A strain wave gear needs its flexible toothed member, which stands still while a cam bends it. Heights run from the underside of its clamped edge.
- A ball bearing of 33.9 mm outside diameter, centred at 19.9 mm, bends it by ±0.27 mm, twice a turn, at up to 8,500 rpm.
- It meshes with a rigid ring of 120 internal teeth, module 0.3, 25° flanks, tip circle 35.5 mm, from 15.5 to 23.5 mm. Ratio 60, with this member held.
- Torque 54 N m at worst; thrust 120 N.
- Clamped 2.4 mm thick in a 69.975 mm bore, under a ring that bears outside 54 mm. O-rings of 56 × 1 seal both faces.
- Room: a 30 mm boss inside up to 7.5 mm; a 38 mm bore outside from 3.4 mm up; a ceiling at 24.5 mm, which slopes from 24 down to 23.5 mm between 35.4 and 36.4 mm in diameter.
- On a 64 mm circle: M3 bolts every 45° from 0°, M3 screws every 90° from 22.5°, a free 2 mm dowel at 67.5°.

Ratio 60 against 120 teeth means two teeth fewer: 118. The wall bends millions of times, so I take 42CrMo4, forged, quenched and tempered, turned thin, hobbed and polished.

The clamped edge lies outside the teeth, which gives a hat: brim, diaphragm, tube. The tube is 0.21 mm thick and sees 54,000 / (2π × 17.06² × 0.21) = 141 MPa of shear at worst. The diaphragm spans 10 mm and is waisted from 0.25 to 0.17 mm, so that it follows the tube's coning; a 1.5 mm radius joins the two.

The teeth are 6 mm wide and reach the mouth at 23.2 mm, where the hob runs out freely. They are slim, with full round roots, over a 0.375 mm rim. The wave strains that rim by only 0.052%. Because the bent tube is a cone, the tooth spaces deepen by 0.05 mm over the last 4 mm, so that the flanks close along the whole face.

The model, in CadQuery:

```python
"""Flexspline. Origin: underside of the brim. Brim, diaphragm, tube and teeth are one piece."""

from math import cos, pi, radians, sin, tan
import cadquery as cq

BREAK = 0.3  # small edges and lead-ins
DEBURR = 0.15  # edges of teeth and bore at the tube's mouth
PILOT_GRIP = 0.015  # the ring over the brim is pressed this lightly into the bore that centres both
BRIM_PLAY = 0.02  # of the brim in that bore
M3_CLEAR = 3.4
BOLT_HOLE = 3.5  # for the user's M3 bolts
HOUSING_PCD, HOUSING_HOLES = 64, 8
HOUSING_ANGLES = [k * 360 / HOUSING_HOLES for k in range(HOUSING_HOLES)]
COVER_SCREW_ANGLES = [a + 180 / HOUSING_HOLES for a in HOUSING_ANGLES[::2]]
PIN_CLEAR = 2.1
HOUSING_DOWEL_ANGLE = 67.5
MODULE = 0.3
FLEX_TEETH = 118
PRESSURE_ANGLE = 25
FLEX_ADDENDUM, FLEX_THINNING = 0.09, 0.15  # short, slim teeth with a wide round root, where the rim bends
LEAD_SINK, LEAD_L = 0.05, 4  # the tube bends into a cone: the teeth sink toward the mouth, so that their flanks close along the whole face
FLEX_PITCH_D = MODULE * FLEX_TEETH
FLEX_TIP_D, FLEX_ROOT_D = FLEX_PITCH_D + 2 * FLEX_ADDENDUM, FLEX_PITCH_D - 2.5 * MODULE
RING_D = 69.99
FLEX_BORE, FLEX_H, TUBE_T = 33.9, 23.2, 0.21
BRIM_BORE, BRIM_T = 54, 2.4
DIAPHRAGM_T, WAIST_T = 0.25, 0.17
DIAPHRAGM = [(37.5, DIAPHRAGM_T), (42, WAIST_T), (48, WAIST_T), (51.5, DIAPHRAGM_T)]  # diameter, thickness
KNEE_R, BRIM_R = 1.5, 1  # where the diaphragm meets tube and brim
FLEX_FACE, FLEX_TAPER = 6, 2  # width of the teeth, with the balls under their middle, and their run-out
LIP_BORE = RING_D - PILOT_GRIP  # centres both the brim and the outer ring
BRIM_D = LIP_BORE - BRIM_PLAY


def polar(d, angle):
    """The point at that angle on a circle of diameter d."""
    return d / 2 * cos(radians(angle)), d / 2 * sin(radians(angle))


def spots(d, angles):
    """Places on a bolt circle."""
    return [polar(d, a) for a in angles]


def rims(part, *where):
    """The round edges of a part at each (diameter, height)."""
    return part.edges("%CIRCLE").filter(
        lambda e: any(abs(2 * e.radius() - d) < 0.001 and abs(e.Center().z - z) < 0.001 for d, z in where)
    )


def flex_space(z, sink):
    """One tooth space of the flexspline on the x axis: straight flanks, within 0.002 of the hob's involute, and a full round root."""
    angle, root, out = radians(PRESSURE_ANGLE), FLEX_ROOT_D / 2, FLEX_TIP_D / 2 + MODULE
    half = lambda r: pi * MODULE / 4 + FLEX_THINNING / 2 + (r - FLEX_PITCH_D / 2) * tan(angle)
    foot = root + half(root) * cos(angle)
    return (
        cq.Workplane("XY", origin=(-sink, 0, z))
        .moveTo(foot, -half(foot))
        .lineTo(out, -half(out))
        .lineTo(out, half(out))
        .lineTo(foot, half(foot))
        .threePointArc((root, 0), (foot, -half(foot)))
        .close()
        .val()
    )


bore, tube, tip, brim = FLEX_BORE / 2, FLEX_BORE / 2 + TUBE_T, FLEX_TIP_D / 2, BRIM_D / 2
under, teeth = BRIM_T - DIAPHRAGM_T, FLEX_H - FLEX_FACE
gap = cq.Solid.makeLoft(
    [flex_space(z, sink) for z, sink in ((teeth - FLEX_TAPER, 0), (FLEX_H - LEAD_L, 0), (FLEX_H, LEAD_SINK))],
    True,
)

flex = (
    cq.Workplane("XZ")
    .polyline([
        (BRIM_BORE / 2, 0), (brim, 0), (brim, BRIM_T), (tube, BRIM_T), (tube, teeth - FLEX_TAPER), (tip, teeth), (tip, FLEX_H), (bore, FLEX_H),
        (bore, under), *((d / 2, BRIM_T - t) for d, t in DIAPHRAGM), (BRIM_BORE / 2, under),
    ])
    .close()
    .revolve(360, (0, 0, 0), (0, 1, 0))
)
flex = rims(flex, (2 * tube, BRIM_T)).fillet(KNEE_R)
flex = rims(flex, (FLEX_BORE, under)).fillet(KNEE_R + TUBE_T)
flex = rims(flex, (BRIM_BORE, under)).fillet(BRIM_R)
flex = rims(flex, (BRIM_D, 0), (BRIM_D, BRIM_T), (BRIM_BORE, 0)).chamfer(BREAK)
flex = rims(flex, (FLEX_TIP_D, FLEX_H), (FLEX_BORE, FLEX_H)).chamfer(DEBURR)

flex = (
    flex.copyWorkplane(cq.Workplane("XY", origin=(0, 0, BRIM_T)))
    .pushPoints(spots(HOUSING_PCD, HOUSING_ANGLES))
    .hole(BOLT_HOLE)
    .pushPoints(spots(HOUSING_PCD, COVER_SCREW_ANGLES))
    .hole(M3_CLEAR)
    .pushPoints(spots(HOUSING_PCD, [HOUSING_DOWEL_ANGLE]))
    .hole(PIN_CLEAR)
)

gaps = [gap.moved(cq.Location((0, 0, 0), (0, 0, 1), (k + 0.5) * 360 / FLEX_TEETH)) for k in range(FLEX_TEETH)]
result = cq.Workplane(obj=flex.val().cut(*gaps).clean())
```
